Please design the upright that carries both plate heat exchangers in our chiller, 40 a year. Coordinates are in mm from the cabinet's centre, x forward and y right, with z up from the steel deck below.

The exchangers hang on two steel bars, 50 high, against its rear face at x = −99, centred at y = 122 and at z = 700 and 1020. With contents and pipes they weigh 40 kg, centred near (−172, 122, 860). A tie from the tank's table meets its left face at z = 959, and an arm for cables its front face at z = 395.

The mains cord's mount on its left face is 28 high and centred at z = 1257. In front, the compressor's motor cover reaches back to x = −60.

Allow a jolt of half a g, fore and aft. A welded cap will close the top.

One tube between the two exchangers can carry both, because their bars are centred on it and the weights nearly balance from side to side. It is mild steel, 32 mm square with a 3 mm wall, and is welded to deck, bars, tie and arm. Its front face is at x = −67, which is 7 mm behind the compressor's motor cover.

The load hangs 89 mm behind the tube's axis: 40 × 9.81 × 0.089 = 35 N m. The jolt adds 40 × 4.9 × 0.86 = 169 N m at the deck. Without counting on the tie, 204 N m over 2.9 cm³ is 70 MPa, against a yield of 235 MPa.

The exchangers would need less height. The cord's mount reaches up to 1271 mm, so the tube is sawn to 1285 mm.

Deck and cap shut both ends, so a 4 mm hole at mid-height, in the left wall, lets gas out during welding. The tube is powder coated with the frame.

CAD program (FreeCAD, mm):

```python
"""Exchanger stand.

The origin is the middle of its foot, on the deck at x = -83, y = 122 in the cabinet.
BASE_Z, DECK_Z, FLOOR and STAND_TOP are heights over the ground; the deck's top is at 165.
"""

import FreeCAD as App
import Part
from FreeCAD import Vector

UP = Vector(0, 0, 1)
RIGHT = Vector(0, 1, 0)
TUBE, TUBE_R = 32, 4
TUBE_WALL, WELD_VENT = 3, 4
BASE_Z = 128
HALF = TUBE / 2
DECK_Z = BASE_Z + TUBE
DECK_T = 5
FLOOR = DECK_Z + DECK_T
STAND_TOP = 1450  # the upright that carries both exchangers and the mains cord
STAND_LENGTH = STAND_TOP - FLOOR


def rounded_bar(width, radius, length):
    """A square bar on the z axis with rounded long edges."""
    bar = Part.makeBox(width, width, length, Vector(-width / 2, -width / 2, 0))
    long_edges = [e for e in bar.Edges if abs(e.tangentAt(e.FirstParameter).dot(UP)) > 0.999]
    return bar.makeFillet(radius, long_edges)


outer = rounded_bar(TUBE, TUBE_R, STAND_LENGTH)
inner = rounded_bar(TUBE - 2 * TUBE_WALL, TUBE_R - TUBE_WALL, STAND_LENGTH)
tube = outer.cut(inner)

# a vent for welding
vent = Part.makeCylinder(WELD_VENT / 2, TUBE_WALL + 2, Vector(0, -HALF, STAND_LENGTH / 2), RIGHT)

result = tube.cut(vent)
Part.show(result)
```
